- This piece carries a load cell level on a sloping beam, and stops a liquid tank from sliding off its cells.
- Datum: the middle of the cell's underside, which must be level. x points outboard, y forward.
- Cell: foot of 24 × 64 mm, long side along y, with 3.4 mm holes at y = ±25 mm.
- Beam: 25.4 mm wide, centred under the cell. Its top lies 18.2 mm below the datum and falls 9° toward the front. It has M3 threads in line with the cell's holes.
- Tank: flat side at x = −31.5 mm. Behind y = −17 mm a 45° corner face turns inward. The tank may shift 1.5 mm before it is stopped, and must otherwise hang free so that the cell reads true.
- Loads: 225 N down in a hard landing; 230 N from the tank, sideways or backward.
- Washed daily, with chemical drips. Volume: 20,000 a year.

Two jobs meet here: a wedge under the cell and a stop beside the tank. Moulding in PA6-GF30 makes them one piece.

The wedge is a hollow box of 26 × 72 mm with walls of about 2.7 mm, because a solid block would sink and warp. Its underside is cut at the beam's 9°, so the top comes out level. Two 10 mm posts inside take the screws. These run from the cell through the seat into the beam, so the clamping force goes down the posts and not through the thin roof.

The 3 mm roof plate runs inboard until its edge stands 1.5 mm from the tank's side. From there a horn reaches 19 mm further in and back, parallel to the tank's 45° corner and 1.06 mm off. One edge stops sideways travel and the horn stops backward travel. Both are pushed in the plane of the plate, where it is stiff.

The horn stands closer to the tank than the side edge does: a gap of 1.5 mm square to a 45° face would let the tank slide 1.5 / cos 45° = 2.1 mm straight back, 0.6 mm more than it may. With 1.06 mm it slides 1.06 / cos 45° = 1.5 mm.

The part in build123d (millimetres):

```python
"""Right tank seat. Levels a rear load cell on the sloping beam; its horn keeps the tank from sliding sideways or back."""

from build123d import *

DRAFT = 1.0
CLEAR = {3: 3.4, 4: 4.5, 5: 5.5, 6: 6.6, 8: 8.2}
BEAM_AT = (163.5, -87, 526)
BEAM_SLOPE = 9
BEAM_W = 25.4
BEAM_H = 50.8
SEAT_ALONG = 8
TANK_Y = -40
SHOULDER_Z = 590
WAIST = 132
TRUNK_CORNER = -52
CELL_SIZE = (24, 64, 14)
CELL_H = 22
CELL_SCREWS = (-25, 25)
TANK_PLAY, HORN = 1.5, 19


def point(place, *xyz):
    return (place * Pos(*xyz)).position


def beam_place(side):
    return Pos(side * BEAM_AT[0], *BEAM_AT[1:]) * Rot(X=-BEAM_SLOPE)


def seat_place(side):
    """Under a rear load cell, level."""
    on_beam = point(beam_place(side), 0, SEAT_ALONG, BEAM_H / 2)
    return Pos(on_beam.X, on_beam.Y, SHOULDER_Z - CELL_H)


def level(z):
    return Plane.XY.offset(z)


def outline(corners, plane=Plane.XY):
    """A closed outline; a third number rounds that corner."""
    area = sum(a[0] * b[1] - a[1] * b[0] for a, b in zip(corners, [*corners[1:], corners[0]]))
    with BuildSketch(plane) as sketch:
        Polygon(*[c[:2] for c in (corners if area > 0 else corners[::-1])], align=None)
        for c in corners:
            if len(c) > 2:
                fillet(sketch.vertices().sort_by_distance((*c[:2], 0))[0], c[2])
    return sketch.sketch


def circles(d, plane=Plane.XY, spots=((0, 0),), bore=0):
    with BuildSketch(plane) as sketch:
        with Locations(*spots):
            Circle(d / 2)
            if bore:
                Circle(bore / 2, mode=Mode.SUBTRACT)
    return sketch.sketch


def panels(w, h, r=0, plane=Plane.XY, spots=((0, 0),)):
    with BuildSketch(plane) as sketch:
        with Locations(*spots):
            RectangleRounded(w, h, r) if r else Rectangle(w, h)
    return sketch.sketch


CUT = Mode.SUBTRACT
side = 1

beam_top = Plane(seat_place(side).inverse() * beam_place(side) * Pos(0, 0, BEAM_H / 2))
spots, front = [(0, y) for y in CELL_SCREWS], CELL_SIZE[1] / 2 + 5
# The tank's outline, moved outboard by its play; along a 45° face that gives the same play straight back
x, y = WAIST + TANK_PLAY - BEAM_AT[0], TANK_Y + TRUNK_CORNER - seat_place(side).position.Y
plate = [(x, front, 8), (x, y, 6), (x - HORN, y - HORN, 3), (x - HORN + 8, y - HORN - 8, 3), (BEAM_W / 2 + 2, y - HORN - 8, 5), (BEAM_W / 2 + 2, front, 5)]
with BuildPart() as seat:
    extrude(panels(BEAM_W + 1, CELL_SIZE[1] + 8, 4, level(-3)), -30, taper=DRAFT)
    extrude(panels(BEAM_W - 4.5, CELL_SIZE[1] + 2.5, 2, level(-33)), 30, taper=DRAFT, mode=CUT)
    extrude(circles(10, level(-3), spots), -30, taper=DRAFT)
    split(bisect_by=beam_top)
    extrude(outline([(side * x, y, r) for x, y, r in plate], level(-3)), 3, taper=10)
    extrude(circles(CLEAR[3] + 0.6, Plane.XY, spots), -33, taper=0.5, mode=CUT)

result = seat.part
```
